This screw is the hinge of a pair of hand pliers, 50,000 a year. Two steel hubs, each 3 mm thick with a 7.5 mm hole, lie on each other and turn on it. Taking the rear hub's outer face as datum, the front hub's outer face is at 6.0 mm, or 6.1 mm with the end play we want.

A standard M6 nylon-insert nut, 6 mm high, goes on at the front. It must be able to set that 0.1 mm whatever the plates measure, and to take up wear later. Its nylon ring has to grip full thread.

A hard squeeze loads the joint with 1,260 N across the screw. The hubs are oiled, and the tool lives in damp toolboxes. At the rear, keep the head within the hub's 23 mm diameter and no more than 5 mm high. Mechanics hold it with ordinary hand tools.

Hubs shouldn't turn on a thread, so the screw has a plain 7.4 mm shoulder, with 0.1 mm of play. The shoulder is 5.7 mm long, 0.3 mm less than the two hubs. The nut therefore reaches the front hub before the shoulder stops it, and can set the end play and take up wear.

A relief 1 mm wide and 4.7 mm across separates shoulder and thread, so the nut can run right down. The screw ends 13.1 mm from the datum, and its full thread at about 12.4 mm. The nut's top is at 12.1 mm, so full thread passes through the nylon.

With the play between the hubs, the front one bears on 2.6 mm of shoulder: 1,260 / (7.4 × 2.6) ≈ 65 MPa.

At this volume it is cold headed from 23MnB4, thread rolled, hardened to class 10.9 and blackened. The domed head is 13 mm across and 3.3 mm high, with a 4 mm hex socket.

The part in CadQuery (millimetres):

```python
"""Pivot screw. z = 0 is the rear hub's outer face; the head stands above it, and the shank runs forward along -z."""

import math

import cadquery as cq

PLATE = 3  # cold-rolled strip
PIVOT_HOLE = 7.5  # reamed
PLAY = 0.1  # of the oiled hubs, across the screw's shoulder and under the lock nut
THREAD = 6
THREAD_LENGTH = 7.4
TAKE_UP = 0.3  # the shoulder ends inside the front hub, so that the nut can always take up the play
SHOULDER_D, SHOULDER_LENGTH = PIVOT_HOLE - PLAY, 2 * PLATE - TAKE_UP
RELIEF_D, RELIEF_W = 4.7, 1  # lets the nut run down to the hub
HEAD_D, HEAD_H, HEAD_RIM, HEAD_FLAT, KEY, KEY_DEPTH = 13, 3.3, 1, 7, 4, 2.5
CUP_D, CUP = 3.6, 0.3  # the hollow in its end
SCREW_LENGTH = SHOULDER_LENGTH + THREAD_LENGTH

end, step = -SCREW_LENGTH, -SHOULDER_LENGTH

screw = (
    cq.Workplane("XZ")
    .moveTo(0, HEAD_H)
    .lineTo(HEAD_FLAT / 2, HEAD_H)
    .radiusArc((HEAD_D / 2, HEAD_RIM), HEAD_D / 2)
    .lineTo(HEAD_D / 2, 0)
    .lineTo(SHOULDER_D / 2, 0)
    .lineTo(SHOULDER_D / 2, step)
    .lineTo(RELIEF_D / 2, step)
    .lineTo(RELIEF_D / 2, step - RELIEF_W)
    .lineTo(THREAD / 2, step - RELIEF_W)
    .lineTo(THREAD / 2, end + (THREAD - RELIEF_D) / 2)
    .lineTo(RELIEF_D / 2, end)
    .lineTo(CUP_D / 2, end)
    .lineTo(0, end + CUP)
    .close()
    .revolve(360, (0, 0, 0), (0, 1, 0))
)

key_socket = (
    cq.Workplane("XY", origin=(0, 0, HEAD_H))
    .polygon(6, KEY / math.cos(math.pi / 6))
    .extrude(-KEY_DEPTH)
)

result = screw.cut(key_socket)
```
